- Inside a robot's outer arm: holds up the user panel and the cable conduit's end, also while the cover is off.
- Datum: elbow axis at the arm's underside; x forward, z up.
- Arm: seat at z 50, M5 threads at (38, ±41).
- Panel: underside at z 199; M4 screws at (−33, ±13) and (27, ±18.5). Two M3 cover screws at (−22, ±26.5) pull it up by as much as 0.5 mm.
- Through the panel: conduit fitting at (0, 0) with a Ø39 nut and anchor, whose leg, 24 wide, hangs at x −24; lamp nut at x 36, 21 across its corners.
- Elbow motor: front face at x 30, top at z 113.5; plugs out to x 40, none lower than z 78.5. The next motor starts at x 77.5.
- The cable bundle must get forward between them.
- The cover leaves 48 behind the axis and 34 each side at the top.
- One M4 earth point.
- 1,000 a year.

The load path goes up between two motors and back over one of them, which is a strip bent twice. I cut it from 4 mm S235, bend it with a 4 mm inside radius and zinc plate it, so its screws bond the panel to earth. Four millimetres also gives the M4 screws one diameter of thread.

The foot is 96 mm wide to reach both M5 screws. The leg stands at x 51 to 55, in the gap between the motors. The top is 62 mm wide, and its rear end is rounded to 46.5 mm radius inside the cover.

An opening 47 × 42 mm in the top clears the fitting's nut and anchor. A 26 mm slot clears the lamp and runs over the bend into a 44 mm window in the leg, so the cables have one open way forward.

The long top flexes a little when the cover's screws draw the panel up, so the bends needn't be exact.

The model, in FreeCAD:

```python
"""Conduit bracket."""

import FreeCAD as App
import Part
from FreeCAD import Vector


def both_sides(*points):
    return [(x, side * y) for x, y in points for side in (1, -1)]


CLEAR = {3: 3.4, 4: 4.5, 5: 5.5, 6: 6.6, 8: 9}
DECK = 50
BRACKET_TAPS = (5, both_sides((38, 41)))
COVER_TOP = 206
COVER_WALL = 3
WINDOW_GAP = 2
PANEL_T = 2
PANEL_REAR_R = 46.5
PANEL_Z, WINDOW_SCREW_Y = COVER_TOP - COVER_WALL - WINDOW_GAP, 26.5
PANEL_SCREWS = both_sides((-33, 13), (27, 18.5))
WINDOW_SCREWS = both_sides((-22, WINDOW_SCREW_Y))  # from the cover, through the panel into the bracket
BRACKET_T, BRACKET_X, BRACKET_WIDTH, BRACKET_FOOT = 4, 55, 62, (31, 46.5, 96)
BRACKET_TOP, BRACKET_EARTH = PANEL_Z - PANEL_T, (24, 116)
BRACKET_HATCH, BRACKET_SLOT = (-26, 21, 42, 4), 26  # in its top, for the anchor and the lamp: from, to, width, corner
BRACKET_WINDOW = (130, BRACKET_TOP - 13, 44, 8)  # in its leg: from, to, width, corner


def post(d, z0, z1, at):
    return Part.makeCompound([Part.makeCylinder(d / 2, z1 - z0, Vector(x, y, z0)) for x, y in at])


def block(x0, x1, y0, y1, z0, z1):
    return Part.makeBox(x1 - x0, y1 - y0, z1 - z0, Vector(x0, y0, z0))


def rounded(x0, x1, width, corner, z, y=0):
    """A plate of the bracket's thickness, standing on z, with rounded corners."""
    plate = block(x0, x1, y - width / 2, y + width / 2, z, z + BRACKET_T)
    return plate.makeFillet(corner, [e for e in plate.Edges if e.BoundBox.ZLength > BRACKET_T / 2])


def round_end(width, z=0):
    """The rear end of the panel and of the bracket, which follows the cover's wall."""
    disc = Part.makeCylinder(PANEL_REAR_R, BRACKET_T, Vector(0, 0, z))
    return disc.common(block(-PANEL_REAR_R - 1, 0, -width / 2, width / 2, z, z + BRACKET_T))


def bend(shape, x, radius):
    """Round the edges that run across the bracket at x."""
    edges = [e for e in shape.Edges
             if abs(e.CenterOfMass.x - x) < 0.01 and abs(e.Length - BRACKET_WIDTH) < 0.01]
    return shape.makeFillet(radius, edges)


BRACKET_PANEL_TAPS = (4, PANEL_SCREWS)
BRACKET_COVER_TAPS = (3, WINDOW_SCREWS)
BRACKET_LEG = App.Placement(Vector(BRACKET_X, 0, 0), App.Rotation(Vector(1, 1, 1), 120))  # the leg's front face: x across, y up
BRACKET_EARTH_TAP = (4, [BRACKET_EARTH])

t, (foot_from, foot_to, foot_width), (sill, lintel, window, corner) = BRACKET_T, BRACKET_FOOT, BRACKET_WINDOW

side = [(foot_from, DECK), (BRACKET_X, DECK), (BRACKET_X, BRACKET_TOP), (0, BRACKET_TOP),
        (0, BRACKET_TOP - t), (BRACKET_X - t, BRACKET_TOP - t), (BRACKET_X - t, DECK + t), (foot_from, DECK + t)]
outline = Part.makePolygon([Vector(x, -BRACKET_WIDTH / 2, z) for x, z in side + side[:1]])
bracket = Part.Face(outline).extrude(Vector(0, BRACKET_WIDTH, 0))
bracket = bend(bracket, BRACKET_X, 2 * t)
bracket = bend(bracket, BRACKET_X - t, t)

bracket = bracket.multiFuse([
    round_end(BRACKET_WIDTH, BRACKET_TOP - t),
    rounded(foot_from, foot_to, foot_width, 3, DECK),
]).removeSplitter()

hatch_from, hatch_to, hatch_width, hatch_corner = BRACKET_HATCH
bracket = bracket.cut(rounded(hatch_from, hatch_to, hatch_width, hatch_corner, BRACKET_TOP - t))
bracket = bracket.cut(block(0, BRACKET_X, -BRACKET_SLOT / 2, BRACKET_SLOT / 2, lintel - 1, BRACKET_TOP))
opening = rounded(-window / 2, window / 2, lintel - sill, corner, -t, (sill + lintel) / 2)
bracket = bracket.cut(opening.transformed(BRACKET_LEG.toMatrix()))

size, places = BRACKET_TAPS
bracket = bracket.cut(post(CLEAR[size], DECK, DECK + t, places))
for size, places in (BRACKET_PANEL_TAPS, BRACKET_COVER_TAPS):
    bracket = bracket.cut(post(size, BRACKET_TOP - t, BRACKET_TOP, places))
size, places = BRACKET_EARTH_TAP
bracket = bracket.cut(post(size, -t, 0, places).transformed(BRACKET_LEG.toMatrix()))

result = bracket
Part.show(result)
```
